A tool drawer runs out of a welded stand, and its side members take the load. Design one; 40 a year.

It joins two legs of 50 mm square section, whose facing sides are at y = 0 (front) and y = 585 (rear). On its upper side an 8 mm wall is welded upright, with its middle 21 mm off the legs' centre line. The drawer's slide is screwed to that wall. With the drawer fully out and loaded to its limit, the wall pushes down with 950 N at y = 60 and pulls up with 500 N at y = 480.

The stand gets sheet panels, so its outer faces should be flush. It stands among chips and is painted.

The load sits off-centre, so the member is twisted as well as bent. An open angle would roll under it; a closed tube hardly notices. I take 50 x 50 x 3 mm square tube in S235, 585 mm long, which lies flush with the legs and can be welded all round.

Taken as a beam between the legs, the rail gets 760 N from the front leg. The moment at y = 60 is then 46 N m. The tube has about 7900 mm³, so the stress is under 6 MPa. A smaller tube would carry this too, but it would leave steps behind the panels, and stiffness helps the drawer run straight.

Both ends are plain square saw cuts. With no holes or notches, the rail fits either way up and on either side, and the welds close it against damp.

The part in CadQuery (millimetres):

```python
"""Station side rail, drawn standing on its front end: z here is the brief's y."""

import cadquery as cq

TUBE = 50
TUBE_WALL = 3
TUBE_CORNER = 5
STATION_DEPTH = 685


def square_bar(length, size, radius):
    return cq.Workplane("XY").rect(size, size).extrude(length).edges("|Z").fillet(radius)


def square_tube(length, size=TUBE):
    bore = square_bar(length, size - 2 * TUBE_WALL, TUBE_CORNER - TUBE_WALL)
    return square_bar(length, size, TUBE_CORNER).cut(bore)


result = square_tube(STATION_DEPTH - 2 * TUBE)
```
